A 32 mm round antenna stands behind the camera housing on an off-road vehicle, held at two heights 51 mm apart. Measure from the antenna's axis: the housing's aluminium lid lies 51.2 mm forward. At each height a bought two-hole clamp goes round the antenna from behind, with M4 x 10 screws 26 mm to either side and ears whose front faces lie 2 mm forward. A 3 mm antenna lead runs down past the lower support, 27 mm forward and 21 to one side. A branch pushing 100 N on the antenna's tip loads the upper support with about 365 N. We need 600 a year.

The gap of 35 mm between lid and antenna is bridged by a block cut from 12 mm plate. Laying the profile flat on the laser gives the round seat, the outline and the lead's notch in one cut. It is 5052 aluminium, to weld to the lid.

The face toward the clamp lies 3 mm forward of the axis, 1 mm short of the clamp's ears. When the screws are tightened the ears therefore pull the antenna into its seat before they can touch the block. The M4 holes are tapped into the plate's edge, 12 deep, and take 7 mm of screw. If the branch pulls backward, each screw carries about 180 N.

The notch is 12 mm wide and open at the side, so the lead is laid in and needn't be threaded through. Only the lower support needs it, but both are cut alike.

The part in CadQuery (millimetres):

```python
"""Antenna saddle. Origin on the antenna's axis; the coaxial lead passes through the notch."""

import cadquery as cq

WASHERS = {4: (4.3, 9, 0.8), 6: (6.4, 12, 1.6), 8: (8.4, 16, 1.6), 10: (10.5, 20, 2), 12: (13, 24, 2.5)}  # ISO 7089
HEAD_L = 184
LID_T = 6
HEAD_GASKET_SET = WASHERS[4][2]
ANTENNA_X = -150
ANTENNA_D = 32
SADDLE_T = 12
SADDLE_SCREW_Y = 26
SADDLE_FACE = 3
COAX = (21, -6)

LID_X = -HEAD_L / 2 - HEAD_GASKET_SET - LID_T

root, ear = LID_X - ANTENNA_X, SADDLE_SCREW_Y + 7

antenna = cq.Workplane("XY").circle(ANTENNA_D / 2).extrude(SADDLE_T)
notch = (
    cq.Workplane("XY")
    .center(27, -ear)
    .slot2D(2 * (ear - COAX[0]) + 12, 12, 90)
    .extrude(SADDLE_T)
)
screws = (
    cq.Workplane("YZ", origin=(SADDLE_FACE, 0, 0))
    .pushPoints([(y * SADDLE_SCREW_Y, SADDLE_T / 2) for y in (-1, 1)])
    .circle(4 / 2)
    .extrude(12)
)

saddle = (
    cq.Workplane("XY", origin=(SADDLE_FACE, 0, 0))
    .box(root - SADDLE_FACE, 2 * ear, SADDLE_T, centered=(False, True, False))
    .cut(antenna)
    .cut(notch)
    .cut(screws)
)

result = saddle
```
